- Sets the distance between a bevel pinion and the bearing behind it on a 50 mm shaft.
- Datum: the side face of the bearing's inner ring. That ring has a 55 mm bore, chamfered by 1.5 mm, and is 77 mm across; a tapered sleeve fills its bore and ends 1 mm inside the face.
- At 34 mm from the datum: a pack of shim rings, 50 × 58 mm, then the pinion.
- An end bolt clamps the whole stack with about 60 kN. The pinion adds some 4 kN of thrust.
- It turns with the shaft, in grease, and must slide on by hand.
- 60 a year, two in each machine.

This is a plain ring in compression, turned from C45 bar in one set-up.

Its length is the given 34 mm. The shims do the fine setting, so the ring itself needs no grinding to suit. The bore is 50.1 mm: it slides along the shaft but stays central enough to bear evenly.

The outside diameter is the real choice. The bearing ring offers no face inside 58 mm, as its bore is chamfered and the sleeve sits within. At 66 mm, less its own broken edge, the spacer bears on a band from 58 to 65.4 mm, or 717 mm², and 64 kN presses with 89 MPa. It also stays well inside the ring's 77 mm, away from the rollers. On the other side the narrower shims bear from 50.7 to 58 mm and take 64,000 / 623 = 103 MPa, which C45 carries easily.

Edges are broken by 0.3 mm, so that they take little from those narrow bands.

CAD program (FreeCAD, mm):

```python
"""Pinion spacer."""

import FreeCAD as App
import Part
from FreeCAD import Vector

TIMING_D = 50
PINION_BACK = 226
TIMING_SEAT = 263
SHIM_PACK = 3


def shaft_ring(big, length):
    """A ring that slides on a bevel pinion's shaft."""
    ring = Part.makeCylinder(big / 2, length)
    ring = ring.cut(Part.makeCylinder((TIMING_D + 0.1) / 2, length))
    rims = [e for e in ring.Edges if isinstance(e.Curve, Part.Circle)]
    return ring.makeChamfer(0.3, rims)


def make_pinion_spacer():
    return shaft_ring(66, TIMING_SEAT - PINION_BACK - SHIM_PACK)


result = make_pinion_spacer()
Part.show(result)
```
